Under the top edge of a cart's plastic covers, a small piece must fill the space above a steel plate and let the cover be screwed down from below, so that no screw shows outside. Measured from the screw's axis at the plate's top face, an M4 screw stands 8 mm proud, the cover's underside is 14.3 mm up and falls by 3° toward the outside, and its trimmed edge lies 14 mm inward. The joint is undone at services and sees only knocks on the cover; a cart has six, which makes 900 a year.

A sloping ceiling over a flat plate calls for a wedge, and printing gives the slope for nothing. PA12 from the powder process is tough enough for a part that is only clamped and bonded.

- **Top:** cut at 3°, 14.3 mm high at the screw's axis, so the bond line under the cover is even.
- **Footprint:** 16 mm along the slope and 24 mm across it, with 3 mm corners. This gives about 375 mm² of bond and stays 6 mm inside the cover's trimmed edge.
- **Hole:** 5.6 mm across and 11 mm deep from below, for a heat-set M4 insert 6 mm long. The usual M4 insert wants this width; a 5 mm hole would be about 0.6 mm too narrow, and the insert would push up a rim of nylon on the underside. If the insert's maker gives another figure, that one holds. 5.2 mm of wall stays beside the hole. The screw's 8 mm pass through it, and 3.3 mm of nylon stays above the hole, so the screw cannot reach the cover.

The flat underside rests on the plate, so tightening clamps the block and does not bend the cover.

CAD program (CadQuery, mm):

```python
"""Ledge block. Bonded under a cover's top edge, and screwed from below the top plate."""

from math import radians, tan
import cadquery as cq

WALL = 3  # formed ABS
COVER_TOP = 776
COVER_DRAFT = 3
TOP_Z = 750
TOP_T = 8

LEDGE_IN = 14  # of the covers' top screws from their trimmed edges
LEDGE_Z = COVER_TOP - LEDGE_IN * tan(radians(COVER_DRAFT))

height = LEDGE_Z - WALL - TOP_Z - TOP_T
slope = cq.Plane(origin=(0, 0, height), xDir=(0, 1, 0), normal=(tan(radians(COVER_DRAFT)), 0, 1))

result = (
    cq.Workplane("XY")
    .rect(16, 24)
    .extrude(height + 2)
    .edges("|Z")
    .fillet(3)
    .cut(cq.Workplane(slope).rect(40, 40).extrude(5))
    .faces("<Z")
    .workplane(origin=(0, 0, 0))
    .hole(5.6, 11)  # for a heat-set M4 insert
)
```
